- The moving plate of a holding brake: springs push it onto a lined disc, and an electromagnet pulls it back 0.2 mm.
- Datum: shaft axis and the face toward the magnet.
- Magnet: inner pole 16 to 27 mm diameter, coil groove to 41 mm, outer pole to 53 mm; about 1 T at the inner pole.
- Six springs, 3.9 mm across, on a 46.5 mm circle at 30°, 90° and so on; 127 N together.
- Lining on the other face, 35 to 40 mm diameter, 0.86 N m at a friction of 0.36.
- Three fixed spacers, 5 mm across, on the 46.5 mm circle at 60°, 180° and 300°, guide it and take the torque. Slack there under 0.25° either way.
- A 14.5 mm shaft turns through it; the housing bore is 53.5 mm.
- Yearly need: 10,000.

The plate has to carry flux as well as force, so it is low-carbon steel, S235. At the inner pole's edge the flux crosses π × 27 × 3 = 254 mm² of a 3 mm plate, against 372 mm² of pole face. One tesla in the gap becomes about 1.5 T in the steel, which S235 still carries.

Outside diameter is 52.4 mm, covering the springs and nearly all of the outer pole. The 16 mm bore matches the inner pole and clears the shaft.

Three slots, open to the rim, slide on the spacers. They are 5.15 mm wide: 0.075 mm a side at 23.25 mm radius is 0.2° of slack. Each spacer takes 0.86/(3 × 0.02325) = 12 N. The slots end 0.7 mm outside the lining, so the friction face stays whole.

Blanking makes outline, bore and slots together. Both faces are then ground flat, and the plate is zinc plated.

CAD program (build123d, mm):

```python
"""Armature. z = 0 is the face toward the lining; the brief's datum, the face toward the magnet, is at z = 3."""

from build123d import *

ARMATURE_D = 52.4
ARMATURE_T = 3
BRAKE_PCD = 46.5
BRAKE_SCREWS = 3
ARMATURE_BORE = 16
GUIDE_W = 5.15


def annulus(outer, inner, z=0):
    with BuildSketch(Plane.XY.offset(z)) as sketch:
        Circle(outer / 2)
        if inner:
            Circle(inner / 2, mode=Mode.SUBTRACT)
    return sketch.sketch


with BuildPart() as armature:
    with BuildSketch():
        add(annulus(ARMATURE_D, ARMATURE_BORE))
        with PolarLocations(BRAKE_PCD / 2 + 3, BRAKE_SCREWS, 60):
            SlotCenterToCenter(6, GUIDE_W, mode=Mode.SUBTRACT)
    extrude(amount=ARMATURE_T)

result = armature.part
```
